We need the left half of a weather cover for the scanner tower on an outdoor robot; it is bonded to the right half on the centre plane and the pair is lowered over the tower, 200 times a year. Taking x backward from mid-wheelbase, y from the centre plane and z from the floor, the deck is at z = 550 and ends at x = 315; a post has its front face at x = 147 with M4 threads at y = 93, z = 738 and 853, and a foot block has its side face at y = 179 with M4 threads at x = 160 and 265, z = 555. The scanner looks backward over 190 degrees between z = 868 and 936 from x = 225, a 24 mm lifting boss rises at x = 262, y = 0 from z = 974, and a 1.5 mm metal panel with one bend covers the front, held low down by 2.9 mm tapping screws at y = 107, z = 606 and y = 146, z = 588; turning cameras need everything ahead of x = 115 above z = 780, in sun and rain.

At 200 a year a large weatherproof skin suits vacuum forming. ASA stands sunlight, and 3 mm is enough for a cover that carries no tower load. That is the mean wall after forming: the half has about 2.5 times the area of the opening it is drawn through, so the sheet starts at 2.5 x 3 = 7.5, say 8 mm, and the deepest corners still come out thinner.

The half is shaped to leave its mould sideways. The front stays flat from side to side for the metal panel, so the back takes the draft of both, 2.4 degrees. The roof slopes by 1.2 degrees, which also sheds rain. Outer corners have a 7 mm radius.

The scanner's window is trimmed from x = 208 backward and from z = 862 to 945, which leaves 6 mm below and 9 mm above its optical part. Its corners have a 22 mm radius, so that cracks do not start there. This radius decides where the trim starts. At z = 868 the edge of the scanner's view crosses the wall at x = 215.8, and the lower corner ends at x = 214.9, 0.9 mm clear of it; with a trim from x = 211 the corner would stand 2 mm into the view and hide its outermost degree. The right half takes the same trim. A bead below the window stiffens the wall.

The skirt widens to 182 mm to reach over the foot block and ends 0.3 mm above the deck. The boss passes a 25 mm hole shared by both halves. M4 screws have 4.5 mm holes; two pilot holes on the front slope take the panel's lower screws, each with a boss 10 mm across and 5 mm thick bonded behind it, since the wall alone gives their threads too little hold. The bosses are bought ABS spacers with a 2.2 mm bore, bonded in after trimming, so the program builds the cover without them.

The part in FreeCAD (millimetres):

```python
"""Left tower cover."""

import math
import FreeCAD as App
import Part
from FreeCAD import Vector

CLEAR = {2.5: 2.9, 3: 3.4, 4: 4.5, 5: 5.5, 6: 6.6, 8: 9, 10: 11}
DECK_Z = 550
PILOT_D = 2.2
COVER_T, COVER_R, COVER_RUN_OUT, COVER_DRAFT, COVER_GAP = 3, 7, 11, 1.2, 0.3
TOWER_TOP, TOWER_X, TOWER_KNEE, TOWER_TOE = 977, 144, 725, (46, 563)
TOWER_ACROSS = [(182, 538), (182, 567), (150, 597), (122, 610), (105, 645), (105, 796), (124, 824), (105, 852), (105, 1000)]
TOWER_BACK = [(305, 538), (305, 567), (290, 625), (290, 796), (305, 824), (290, 852), (290, 1000)]
TOWER_CORNER = [(335, 538), (335, 567), (303, 597), (282, 610), (259, 645), (259, 796), (277, 824), (259, 852), (259, 1000)]  # at 45 degrees, from the origin
TOWER_WINDOW, TOWER_WINDOW_R = (208, 862, 945), 22  # from x, low, high; the lower corner stays 0.9 clear of the scanner's view
TOWER_SCREW_Y, TOWER_SCREW_Z, TOWER_SLOPE_SCREWS = 93, (738, 853), [(107, 606), (146, 588)]
TOWER_PANEL_T = 1.5
EYE_X = 262
EYE_BOSS_D = 24
CLEAT = (150, 30, 10)
SKIRT_SCREW_X = (160, 265)
X, Y, Z = Vector(1, 0, 0), Vector(0, 1, 0), Vector(0, 0, 1)


def outline(corners):
    """A face with corners (u, v) or (u, v, radius), with an arc at each that has a radius."""
    points, spans = [Vector(c[0], c[1], 0) for c in corners], []
    for k, (corner, p) in enumerate(zip(corners, points)):
        r = corner[2] if len(corner) > 2 else 0
        if not r:
            spans.append([p])
            continue
        a, b = (points[k - 1] - p).normalize(), (points[(k + 1) % len(points)] - p).normalize()
        half = a.getAngle(b) / 2
        spans.append([p + a * (r / math.tan(half)), p + (a + b).normalize() * (r / math.sin(half) - r), p + b * (r / math.tan(half))])
    edges = []
    for k, span in enumerate(spans):
        if len(span) == 3:
            edges.append(Part.Arc(*span).toShape())
        edges.append(Part.LineSegment(span[-1], spans[(k + 1) % len(spans)][0]).toShape())
    return Part.Face(Part.Wire(edges))


def beside(line, gap, radius):
    """The corners of a line that runs by gap to the left of one whose corners have that radius."""
    points = [Vector(p[0], p[1], 0) for p in line]
    ways = [(b - a).normalize() for a, b in zip(points, points[1:])]
    corners = []
    for k, p in enumerate(points):
        a, b = ways[max(k - 1, 0)], ways[min(k, len(ways) - 1)]
        q = p + Z.cross(a + b) * (gap / (1 + a.dot(b)))
        r = line[k][2] if len(line[k]) > 2 else radius
        corners.append((q.x, q.y, r - gap * math.copysign(1, a.cross(b).z) if 0 < k < len(ways) else 0))
    return corners


def view(right, left, wall, radius):
    """The outline between two lines that rise on its right and its left, drawn in by wall."""
    return outline(beside(right, wall, radius) + beside(left, -wall, radius)[::-1])


def flipped(line):
    return [(-c[0], *c[1:]) for c in line]


def upright(face, angle=0, reach=400):
    """A face stood up on the XZ plane, turned about z, and extruded by reach each way."""
    prism = face.translated(Vector(0, 0, -reach)).extrude(Vector(0, 0, 2 * reach))
    turn = App.Rotation(Z, angle) * App.Rotation(X, 90)
    return prism.transformed(App.Placement(Vector(0, 0, 0), turn).toMatrix())


def creases(part, low, high):
    """The sharp edges of a cover, but for those in its cut ends at the heights low and high."""
    found = []
    for edge in part.Edges:
        point = edge.valueAt(edge.getParameterByLength(edge.Length / 2))
        if not low + 0.1 < point.z < high - 0.1:
            continue
        faces = part.ancestorsOfType(edge, Part.Face)
        a, b = [face.normalAt(*face.Surface.parameter(point)) for face in (faces[0], faces[-1])]
        if a.cross(b).Length > math.sin(math.radians(6)):
            found.append(edge)
    return found


def tower_body(wall=0):
    """The tower's right half, run out past its trimmed edges; with wall, the room in it."""
    low = DECK_Z - COVER_RUN_OUT
    (eave, high), front = TOWER_ACROSS[-1], [(TOWER_TOE[0], low - 6), (*TOWER_TOE, 9), (TOWER_X, TOWER_KNEE, 9)]
    body = upright(view([(400, low - 6), (400, high)], [*front, (TOWER_X, high)], wall, 20))
    body = body.common(upright(view(TOWER_ACROSS, flipped(TOWER_ACROSS), wall, 20), 90))
    for angle, line in ((2 * COVER_DRAFT, TOWER_BACK), (45, TOWER_CORNER)):  # the front stays flat for its panel, so the back takes the draft of both
        body = body.common(upright(view(line, flipped(line), wall, 20), angle))
    body = body.common(Part.makeBox(400, 200 + COVER_RUN_OUT, high - low, Vector(0, -COVER_RUN_OUT, low)))
    roof = App.Placement(Vector(0, eave, TOWER_TOP - wall), App.Rotation(X, -COVER_DRAFT))
    above = Part.makeBox(600, 600, 100, Vector(-100, -300, 0)).transformed(roof.toMatrix())
    body = body.cut(above).Solids[0]  # the roof sheds rain
    edges = [edge for edge in creases(body, low, high) if edge.valueAt(edge.getParameterByLength(edge.Length / 2)).y > 0]
    return body.makeFillet(COVER_R - wall, edges)


def make_right_tower_cover():
    x, low, high = TOWER_WINDOW
    cover = tower_body().cut(tower_body(COVER_T))
    bottom = DECK_Z + COVER_GAP
    cover = cover.common(Part.makeBox(400, 200, TOWER_TOP + COVER_T - bottom, Vector(0, 0, bottom)))
    cover = cover.cut(upright(outline([(400, low), (400, high), (x, high, TOWER_WINDOW_R), (x, low, TOWER_WINDOW_R)])))

    holes = [Part.makeCylinder(CLEAR[4] / 2, 6, Vector(TOWER_X - TOWER_PANEL_T, TOWER_SCREW_Y, z), X) for z in TOWER_SCREW_Z]
    for screw_x in SKIRT_SCREW_X:
        holes.append(Part.makeCylinder(CLEAR[4] / 2, 6, Vector(screw_x, TOWER_ACROSS[0][0] + 1, DECK_Z + CLEAT[2] / 2), -Y))
    run = (TOWER_X - TOWER_TOE[0]) / (TOWER_KNEE - TOWER_TOE[1])
    out = Vector(-1, 0, run).normalize()
    for y, z in TOWER_SLOPE_SCREWS:
        point = Vector(TOWER_TOE[0] + run * (z - TOWER_TOE[1]), y, z)
        holes.append(Part.makeCylinder(PILOT_D / 2, 6, point + out * TOWER_PANEL_T, -out))
    holes.append(Part.makeCylinder((EYE_BOSS_D + 1) / 2, 2 * COVER_T, Vector(EYE_X, 0, TOWER_TOP - COVER_T)))
    return cover.cut(holes).removeSplitter()


result = make_right_tower_cover().mirror(Vector(0, 0, 0), Y)
Part.show(result)
```
